Each end of a wheeled indoor clothes rack stands on one foot, which joins two uprights, two base rods and two castors; 200,000 are needed a year, and the buyer pushes the joints together without tools. Measured from the foot's middle, with z = 0 lying 48 mm above the floor, 20 mm steel uprights stand at y = ±148 with their ends at z = 8, 15 mm rods come in from +x at y = ±90 and z = 37 and end at x = −14.5, and castor stems of 11 x 22 mm enter from below at y = ±187 with their collars at z = 1 (all in mm; the tubes carry 0.06 mm of paint a side, and the castors swivel below z = −4). Each upright brings down about 60 N and, when the rack is pushed along its rails, about 11 N m, which the foot must pass to the rods.

Six joints in one piece, at this volume, point to an injection moulding in PP. It is an arched shell with 2.2 mm walls, open underneath so that it can be cored from below. Side slides form the rod sockets.

The uprights' moment reaches the rods 58 mm further along, so it twists the foot, and an open channel is weak in twist. Diagonal ribs between upright and rod sockets stiffen it. They are about 0.8 mm thick at their free edges and thicken upward for draft.

The upright sockets are about 34 mm deep and the rod sockets 31.5 mm, to resist rocking. Each is a drafted bore whose low ribs are 0.22 mm tight on the painted tube. The tube touches only the ribs, and the wall between them flexes to take up scatter. A tapered lead-in starts the tube by hand. Round bosses reach 17 mm to either side: the socket's mouth is at one end, and the other closes it 2.5 mm beyond the rod.

CAD program (CadQuery, mm):

```python
"""Foot."""

import math
import cadquery as cq

POST_Y = 148
WALL, DRAFT, BORE_DRAFT = 2.2, 1, 0.6  # of the mouldings
LOWER_D, ROD_D = 20, 15
SOCKET_PLAY = 0.5  # of the bore at its floor, over the bare tube
GRIP = 0.1  # of the ribs under the bare tube: 0.22 tight on the coat
CLOSE_PAIRS = (-18, 18, 162, 198)
EVEN_RIBS = (0, 120, 240)
GRIP_RIB_W, GRIP_RIB_H, GRIP_RIB_FLANK, LEAD_IN, MOUTH_EDGE = 1.8, 1, 25, 2.5, 0.1
FOOT_L, FOOT_W = 406, 35
FOOT_SIDE_DRAFT, FOOT_END_DRAFT = 2.5, 6
FOOT_NOSE, FOOT_CORNER_R, FOOT_EDGE_R = 5, 7, 1.5
FOOT_END_H, FOOT_CROWN_H, FOOT_ARCH_H, FOOT_ARCH_L = 36, 49, 11, 370
BEVEL_L, BEVEL_ANGLE, SPINE_W = 274, 25, 22
PAD_D, PAD_H, PAD_EDGE_R = 29, 51, 1
ROD_Y, ROD_Z, ROD_BOSS_D, ROD_BOSS_X = 90, 37, 21, 17
CASTOR_Y = 187
ROD_FLOOR_X, POST_MOUTH_Z, POST_FLOOR_Z, CASTOR_SEAT_Z = 14.5, 43.5, 8, 1
POST_BOSS_WALL, ROD_BOSS_WALL, POST_FLOOR_T, STEM_HOLE_L = 1.6, 1.4, 2.5, 34
RIB_T, BOSS_RIB_T = 0.7, 1.1  # at their lower edges, before the arch trims them to where they are thicker; the thick ones stay the bosses of uprights and castors
CROSS_Y, CROSS_PITCH, CROSS_ANGLE = 106, 31, 43  # diagonal ribs keep the foot from twisting between upright and base rod
STEM_D = 11


def slope(angle):
    return math.tan(math.radians(angle))


def turned(*corners):
    """A solid of revolution about z, from its (radius, z) corners."""
    return cq.Workplane("XZ").polyline(corners).close().revolve(360, (0, 0, 0), (0, 1, 0))


def tapered(r, z0, z1, draft):
    """A pin of radius r at z0 that widens by its draft toward z1."""
    return turned((0, z0), (r, z0), (r + abs(z1 - z0) * slope(draft), z1), (0, z1))


def bore_r(d, depth):
    """A socket's radius at its mouth."""
    return (d + SOCKET_PLAY) / 2 + depth * slope(BORE_DRAFT)


def socket(d, depth, ribs):
    """The room of a push-fit socket for a tube of diameter d, from its mouth at z = 0 up to its floor, with ribs at these angles from +x."""
    crest = (d - GRIP) / 2
    flank = GRIP_RIB_H * slope(GRIP_RIB_FLANK)
    inner, outer = GRIP_RIB_W / 2 - flank, GRIP_RIB_W / 2 + flank
    grip_rib = (
        cq.Workplane("XY")
        .polyline([
            (crest - GRIP_RIB_H, -inner),
            (crest + GRIP_RIB_H, -outer),
            (crest + GRIP_RIB_H, outer),
            (crest - GRIP_RIB_H, inner),
        ])
        .close()
        .extrude(depth, taper=-BORE_DRAFT)
    )
    room = tapered(bore_r(d, 0), depth, 0, BORE_DRAFT)
    for angle in ribs:
        room = room.cut(grip_rib.rotate((0, 0, 0), (0, 0, 1), angle))
    return room.union(
        turned((0, 0), (bore_r(d, depth) + MOUTH_EDGE, 0), (crest, LEAD_IN), (crest, depth), (0, depth))
    )


def under_arch(end_z, crown_z, length=FOOT_L + 2):
    """All that lies under an arc along the foot."""
    end = length / 2
    return (
        cq.Workplane("YZ", origin=(-2 * FOOT_W, 0, 0))
        .moveTo(-end, end_z)
        .threePointArc((0, crown_z), (end, end_z))
        .lineTo(end, -FOOT_ARCH_H)
        .lineTo(-end, -FOOT_ARCH_H)
        .close()
        .extrude(4 * FOOT_W)
    )


def foot_bevels(inset):
    """What is taken off both top edges, along the arch between the uprights."""
    rise = FOOT_CROWN_H - FOOT_END_H
    r = ((FOOT_L / 2) ** 2 + rise**2) / (2 * rise)
    axis_z, half = FOOT_CROWN_H - r, math.degrees(math.asin((BEVEL_L / 2 + inset) / r))
    x = SPINE_W / 2 - inset / math.cos(math.radians(BEVEL_ANGLE))
    h = FOOT_W / 2
    run = h * slope(BEVEL_ANGLE)
    return (
        cq.Workplane("XZ")
        .polyline([
            (x - run, FOOT_CROWN_H + h),
            (x + run, FOOT_CROWN_H - h),
            (FOOT_W, FOOT_CROWN_H - h),
            (FOOT_W, FOOT_CROWN_H + h),
        ])
        .close()
        .revolve(2 * half, (0, axis_z, 0), (1, axis_z, 0))
        .rotate((0, 0, axis_z), (1, 0, axis_z), -half)
        .mirror("YZ", union=True)
    )


def foot_beam(inset):
    """The foot's outer form with its bevels and pad, or with an inset the room inside it."""
    plans = []
    for z in (0, PAD_H):
        x = FOOT_W / 2 - inset - z * slope(FOOT_SIDE_DRAFT)
        y = FOOT_L / 2 - inset - z * slope(FOOT_END_DRAFT)
        plan = (
            cq.Sketch()
            .arc((x, y - FOOT_NOSE), (0, y), (-x, y - FOOT_NOSE))
            .segment((-x, y - FOOT_NOSE), (-x, FOOT_NOSE - y))
            .arc((-x, FOOT_NOSE - y), (0, -y), (x, FOOT_NOSE - y))
            .segment((x, FOOT_NOSE - y), (x, y - FOOT_NOSE))
            .assemble()
            .vertices()
            .fillet(FOOT_CORNER_R - inset)
        )
        plans.append(plan.moved(cq.Location((0, 0, z))))
    beam = (
        cq.Workplane("XY")
        .placeSketch(*plans)
        .loft(ruled=True)
        .intersect(under_arch(FOOT_END_H - inset, FOOT_CROWN_H - inset))
    )
    if not inset:
        beam = beam.faces(">Z").edges().fillet(FOOT_EDGE_R)
    beam = beam.cut(foot_bevels(inset)).union(
        tapered(PAD_D / 2 - inset, PAD_H - inset, FOOT_END_H - inset, DRAFT)
    )
    if not inset:
        beam = beam.edges(">Z").fillet(PAD_EDGE_R)
    return beam


def rib(t, y0, y1, z=0):
    """A rib along the middle of the foot, of thickness t at its lower edge, before the arch trims it."""
    top = t / 2 + PAD_H * slope(BORE_DRAFT)
    return (
        cq.Workplane("XZ", origin=(0, y1, z))
        .polyline([(-t / 2, 0), (t / 2, 0), (top, PAD_H), (-top, PAD_H)])
        .close()
        .extrude(y1 - y0)
    )


def foot_ribs():
    """Bosses and ribs under the foot's skin."""
    boss_r = bore_r(ROD_D, ROD_FLOOR_X) + ROD_BOSS_WALL
    boss_top = boss_r + ROD_D * slope(DRAFT)
    rod_plane = cq.Workplane("YZ", origin=(-FOOT_W, ROD_Y, ROD_Z))
    ribs = rod_plane.circle(boss_r).extrude(2 * FOOT_W).union(
        cq.Workplane("YZ", origin=(-FOOT_W, ROD_Y, ROD_Z))
        .polyline([(-boss_r, 0), (boss_r, 0), (boss_top, ROD_D), (-boss_top, ROD_D)])
        .close()
        .extrude(2 * FOOT_W)
    )
    for t, y, z in (
        (RIB_T, 0, 0),
        (RIB_T, ROD_Y / 2, 0),
        (BOSS_RIB_T, POST_Y, CASTOR_SEAT_Z),
        (BOSS_RIB_T, CASTOR_Y, CASTOR_SEAT_Z),
    ):  # across the foot
        ribs = ribs.union(rib(t, y - FOOT_W, y + FOOT_W, z).rotate((0, y, 0), (0, y, 1), 90))
    for t, z, y0, y1 in (
        (RIB_T, 0, 0, ROD_Y),
        (RIB_T, 0, CROSS_Y, POST_Y),
        (BOSS_RIB_T, CASTOR_SEAT_Z, POST_Y, FOOT_L / 2),
    ):  # along the middle
        ribs = ribs.union(rib(t, y0, y1, z))
    for y, ahead in ((CROSS_Y, CROSS_PITCH), (CROSS_Y + CROSS_PITCH, 0)):  # a cross, then a vee that points at the upright
        for angle in (-CROSS_ANGLE, CROSS_ANGLE):
            ribs = ribs.union(rib(RIB_T, y - CROSS_PITCH, y + ahead).rotate((0, y, 0), (0, y, 1), angle))
    post_boss = tapered(bore_r(LOWER_D, 0) + POST_BOSS_WALL, POST_FLOOR_Z - POST_FLOOR_T, PAD_H, BORE_DRAFT)
    castor_boss = tapered(bore_r(STEM_D, STEM_HOLE_L) + WALL, CASTOR_SEAT_Z, PAD_H, BORE_DRAFT)
    return (
        ribs.union(post_boss.translate((0, POST_Y, 0)))
        .union(castor_boss.translate((0, CASTOR_Y, 0)))
        .mirror("XZ", union=True)
    )


def make_foot():
    """An arched shell, open underneath; the base rods enter from +x."""
    rod_bosses = (
        cq.Workplane("YZ", origin=(-ROD_BOSS_X, 0, 0))
        .pushPoints([(-ROD_Y, ROD_Z), (ROD_Y, ROD_Z)])
        .circle(ROD_BOSS_D / 2)
        .extrude(2 * ROD_BOSS_X)
    )
    foot = (
        foot_beam(0)
        .union(rod_bosses)
        .cut(foot_beam(WALL).cut(foot_ribs()))
        .cut(under_arch(0, FOOT_ARCH_H, FOOT_ARCH_L))
    )
    rod_socket = socket(ROD_D, ROD_BOSS_X + ROD_FLOOR_X, CLOSE_PAIRS).rotate((0, 0, 0), (0, 1, 0), -90)
    post_socket = socket(LOWER_D, POST_MOUTH_Z - POST_FLOOR_Z, EVEN_RIBS)
    castor_socket = socket(STEM_D, STEM_HOLE_L, EVEN_RIBS)  # for the plug-in castor stem 11 x 22
    for side in (-1, 1):
        foot = (
            foot.cut(rod_socket.translate((ROD_BOSS_X, side * ROD_Y, ROD_Z)))
            .cut(
                post_socket.rotate((0, 0, 0), (0, 0, 1), side * 90)
                .rotate((0, 0, 0), (1, 0, 0), 180)
                .translate((0, side * POST_Y, POST_MOUTH_Z))
            )
            .cut(castor_socket.translate((0, side * CASTOR_Y, CASTOR_SEAT_Z)))
        )
    return foot


result = make_foot()
```
